- Job: holds a fisheye camera at a front top corner of a survey drone's sensor tower, aimed 45° sideways and 22° up.
- Datum: the camera's axis, with z = 0 under its flange and z pointing outward.
- Camera: body 11 mm across and 14 mm long below z = 0; flange 12.6 mm across and 0.8 mm thick, resting on the turret. Its lead leaves at the back. It weighs 5 g.
- Tower hood: a 2 mm plastic shell with a 22 mm bore on the same axis, ending at z = -15. The bore breaks out through a sloping corner, so the hood surrounds the turret only in part: its wall crosses the bore aslant, from z = -14 at the top to nearly z = 0 on the side toward the nose.
- View: nothing may stand above z = 0, and the shoulders should fall away from the lens.
- Environment: outdoors, rain and water jets (IP55), 3 g.
- 24,000 a year.

The camera needs a flat seat, the hood a round plug, and the lens a clear view. One hollow cap does all three. It is moulded in PC-ABS, which glues well to both neighbours.

The skirt is 21.9 mm across at its foot, which leaves 0.05 mm all round for glue in the 22 mm bore. It runs the full 15 mm down, so the camera's 14 mm body ends inside it.

The glue alone does not close this joint all round. On the side toward the nose the hood's wall meets the curved shoulder above the skirt, and the glue leaves a gap into the tower: up to 1.2 mm wide at the wall's inner face and 2.6 mm at its outer face. With glue alone the turret would miss IP55 there. So once it is glued in, a bead of neutral-cure silicone sealant goes round the turret, which fills this gap through the full 2 mm wall and is wiped flush with the hood. The hood then stands for a day while the bead cures.

Above the skirt the outside curves in on a radius of about 10 mm to a flat face 16 mm across. That carries the 12.6 mm flange and drops away beside the lens. The hole is 11.1 mm, again with 0.05 mm for glue.

Side walls are 2 mm. The face is 3 mm thick, to guide the camera's body square. The inside is open to the back and widens slightly that way, so a plain core draws out along the axis and no slide is needed.

The part in CadQuery (millimetres):

```python
"""Camera turret."""

import cadquery as cq

WALL = 2
GLUE = 0.1
EYE_D = 11
TURRET_R = 11
TURRET_FACE = 7.5
TURRET_LENGTH = 15


def turret_body(inset=0):
    """Toward the nose its shoulder stands clear of the hood's bore; silicone sealant fills the gap."""
    r = TURRET_R - 0.2 - inset
    points = [
        (0, -TURRET_LENGTH),
        (r + 0.15, -TURRET_LENGTH),
        (r - 0.15, r - TURRET_FACE),
        (0, r - TURRET_FACE),
    ]
    profile = cq.Sketch().polygon([*points, points[0]]).vertices(">XY").fillet(r - 0.5)
    above = cq.Workplane("XY", origin=(0, 0, -1.5 * inset)).box(
        3 * TURRET_R, 3 * TURRET_R, TURRET_LENGTH, centered=(True, True, False)
    )
    return cq.Workplane("XZ").placeSketch(profile).revolve(360, (0, 0, 0), (0, 1, 0)).cut(above)


eye = cq.Workplane("XY", origin=(0, 0, -5)).circle((EYE_D + GLUE) / 2).extrude(6)

result = turret_body().cut(turret_body(WALL)).cut(eye)
```
